Fourteen of these carry a sack from below in a robot's gripper, seven from each side; 2,800 a year. Datum: the rails' inner face, at the upper rail's centre line.

- Two rails, 20 mm high and 15 mm thick, 101 mm apart, with 6.6 mm holes.
- Sacks are up to 400 mm wide and 110 to 160 mm thick, centred 252 mm from the datum. The opposite tines come to the same centre plane.
- A hold-down pad's underside travels from 38 mm above the datum to 62 mm below.
- The tines reach between 60 mm conveyor rollers at 113 mm pitch.
- They swing out sideways from under the sack to release it.
- Load: 155 N each, centred 146 mm from the datum, with shock and the pad's push included. Low mass; dusty, abrasive sacks.

An L-shape gives the sack a side wall and a floor in one piece. It is routed from 15 mm plate in 6061-T6, which leaves 19 mm to the roller on each side.

The floor lies 152 mm below the datum. The pad can then close to 90 mm and open to 190 mm, which covers every sack. The upright is 20 mm deep and stands 32 mm clear of the widest sack. The tip ends 16 mm short of the centre plane, so opposite tines never touch.

The foot is 22 mm deep and tapers to 6 mm at the tip, so that it slides out easily. At its root the stress is 155 × 126 / 1,210 = 16 MPa. The upright, weakened by its M6 hole, sees 155 × 136 / 600 = 35 MPa. Two M6 holes run right through the upright, one at each rail. A 16 mm radius eases the inner corner.

CAD program (CadQuery, mm):

```python
"""Tine. x runs outward from the sacks' centre plane, y up and z through the plate; the brief's datum lies at x = 252, y = -273."""

import cadquery as cq

RAIL_Y = 252
RAIL_Z = (-273, -374)
TINE_T = 15
TINE = [(RAIL_Y, -260, 2), (232, -260, 2), (232, -425, 16), (80, -425, 60), (16, -435, 2), (16, -441, 2), (80, -447, 60), (RAIL_Y, -447, 26)]
TINE_HOLES = [(z, TINE_T / 2) for z in RAIL_Z]

outline = cq.Sketch().polygon([(x, y) for x, y, radius in [*TINE, TINE[0]]])
for x, y, radius in TINE:
    outline = outline.reset().vertices(cq.selectors.NearestToPointSelector((x, y, 0))).fillet(radius)

result = (
    cq.Workplane("XY")
    .placeSketch(outline.reset())
    .extrude(TINE_T)
    .copyWorkplane(cq.Workplane("YZ", origin=(RAIL_Y, 0, 0)))
    .pushPoints(TINE_HOLES)
    .hole(6)
)
```
